Two vertical linear rails guide the lifting arm of a robot. Each needs a true seat on a welded column, whose own surface is not flat enough.

- The column's face is 250 mm wide with 16 mm corner radii. The rail's centre line lies 88 mm from the face's middle.
- Rail and pad stand on the column's sole, a plate that is welded on before the pads and juts 87 mm out from the face.
- The rail is 34 mm wide and 2,160 mm long, held by 27 M8 screws at 80 mm pitch. The screws reach 8 mm below its underside.
- The rail must be located sideways along its outer edge. The blocks on it run 7.5 mm above its underside.
- Each of two blocks, 180 mm apart, loads the rail with up to 14 kN, pulling or pushing.
- Both seats must lie in one plane and be parallel.
- 300 a year.

Flatness can't survive the welding, so the part brings spare metal for a cut afterwards. It is a 40 × 12 mm flat bar, sawn to 2,160 mm and welded to the column. The seats of both pads are then milled from one zero, down to 10 mm.

The cut stops 3 mm short of the outer edge. This leaves a shoulder 2 mm high, against which the rail is pushed, and 5.5 mm remain under the blocks. With the rail at 88 mm, the pad's edge comes to 108 mm. The column's flat ends at 109, so a wider pad would hang over the corner radius.

The shoulder ends 25 mm short of the pad's ends. If it ran right down to the sole, a round cutter couldn't clear the corner between them: a 25 mm cutter would leave a radius of 12.5 mm there, which would keep the rail's square end off its seat. Now that cutter runs out over the outer edge beside the sole. It needs a reach of 77 mm, since the sole juts out 87 mm and the seat lies at 10. The end screws sit 40 mm from the rail's ends, so the shoulder still backs the rail at all 27. With both ends alike, one pad suits either rail.

The 27 M8 threads go through the 10 mm that remain, and the screws use 8 mm of them. In S235 such a thread strips at roughly 34 kN, above the 21 kN proof load of an 8.8 screw. S235 also welds to the column without preheating.

The part in FreeCAD (millimetres):

```python
"""Rail pad. The origin lies on the column's face, under the middle of the rail; x runs along the rail, and +y toward the column's nearer corner."""

import FreeCAD as App
import Part
from FreeCAD import Vector


def row(pitch, count, middle=0):
    return [middle + pitch * (k - (count - 1) / 2) for k in range(count)]


RAIL_L = 2160
RAIL_W = 34
RAIL_PITCH = 80
RAIL_BOLTS = 27
RAIL_HOLES = [(x, 0) for x in row(RAIL_PITCH, RAIL_BOLTS)]
PAD_W, PAD_T, PAD_STOCK = 40, 10, 12
SHOULDER_GAP = 25  # from each end of the pad to the shoulder; the cutter runs out here beside the sole


def make_rail_pad():
    pad = Part.makeBox(RAIL_L, PAD_W, PAD_T, Vector(-RAIL_L / 2, -PAD_W / 2, 0))
    # the rail's shoulder
    shoulder = Part.makeBox(
        RAIL_L - 2 * SHOULDER_GAP,
        (PAD_W - RAIL_W) / 2,
        PAD_STOCK - PAD_T,
        Vector(-RAIL_L / 2 + SHOULDER_GAP, RAIL_W / 2, PAD_T),
    )
    pad = pad.fuse(shoulder).removeSplitter()
    holes = [Part.makeCylinder(8 / 2, PAD_T, Vector(x, y, 0)) for x, y in RAIL_HOLES]
    return pad.cut(Part.makeCompound(holes))


result = make_rail_pad()
Part.show(result)
```
